- Two supplies enter a 63 A changeover switch. Each needs a conductor from its terminal tongue to its fixed contact, and one design should serve both.
- Datum: the switch's centre plane and the contact's seat.
- Contact: a rivet with a 1.9 mm shank, 10.5 mm from the centre plane. It is pushed against its seat with 8.5 N.
- Tongue: a flat copper face 26.9 mm from the centre plane, 1.15 to 4.65 mm in front of the seat. It covers at least 4.9 mm of the conductor's width.
- The two conductors face each other, seats 15.8 mm apart. They may stand 460 V apart and need 5.5 mm of air.
- Room: from 7.75 to 27 mm from the centre plane. From 9.9 mm outward the slot is 7 mm deep.
- The pole may lose 1.8 W in all; closed board, indoors.
- 200,000 a year, two per pole.

An L is enough: a flat arm for the contact and a short leg for the tongue. Turned over, the same piece serves the other supply, so one die makes all 200,000.

- **Leg:** it ends 4.65 mm in front of the seat, level with the tongue. Between the two supplies that leaves 15.8 - 2 x 4.65 = 6.5 mm of air, against 5.5 mm required.
- **Section:** 1.5 x 7 mm of copper fills the slot. Over the 19 mm from rivet to weld it loses 63² x 1.75e-5 x 19 / 10.5 = 0.13 W.
- **Strength:** the contact's 8.5 N acts 15.7 mm from the leg. That bends it to 133 / 2.6 = 51 MPa, with no help from the case.
- **Making:** stamped from flat strip with a single bend of 1.2 mm inside radius. The leg's outer face stays flat for resistance welding.
- **Contact end:** a 2 mm rivet hole, with two nicks and two prongs at the edges.

CAD program (CadQuery, mm):

```python
"""Supply conductor.

x = 0 is the switch's centre plane. y = 0 is the middle of the arm's thickness, so the contact's seat lies at y = 0.75.
"""

import cadquery as cq

PLAY = 0.2
PARTITION = 27
CONTACT_X = 10.5
TIP_HOLE = 2
COPPER, COPPER_R, ARM_W, ARM_END, ARM_LEG = 1.5, 1.2, 7, 7.8, 5.4
LEG_X = PARTITION - (PLAY + COPPER) / 2
PRONG_W, PRONG_H, NICK_W, NICK_H = 1.8, 1, 1.6, 0.6

# A strip bent in XY, its width about z = 0.
half = COPPER / 2
strip = (
    cq.Workplane("XY")
    .polyline([
        (ARM_END, -half),
        (LEG_X + half, -half),
        (LEG_X + half, ARM_LEG),
        (LEG_X - half, ARM_LEG),
        (LEG_X - half, half),
        (ARM_END, half),
    ])
    .close()
    .extrude(ARM_W / 2, both=True)
    .edges("|Z and >X and <Y")
    .fillet(COPPER_R + COPPER)
    .edges(cq.selectors.NearestToPointSelector((LEG_X - half, half, 0)))
    .fillet(COPPER_R)
)

prongs = cq.Workplane("XY", origin=(ARM_END, 0, 0)).box(
    PRONG_W, COPPER, ARM_W + 2 * PRONG_H, centered=(False, True, True)
)
nicks = (
    cq.Workplane("XZ", origin=(ARM_END + PRONG_W + NICK_W / 2, 0, 0))
    .pushPoints([(0, s * ARM_W / 2) for s in (-1, 1)])
    .rect(NICK_W, 2 * NICK_H)
    .extrude(COPPER, both=True)
)
tip_hole = (
    cq.Workplane("XZ", origin=(CONTACT_X, 0, 0))
    .circle(TIP_HOLE / 2)
    .extrude(COPPER, both=True)
)

result = strip.union(prongs).cut(nicks).cut(tip_hole)
```
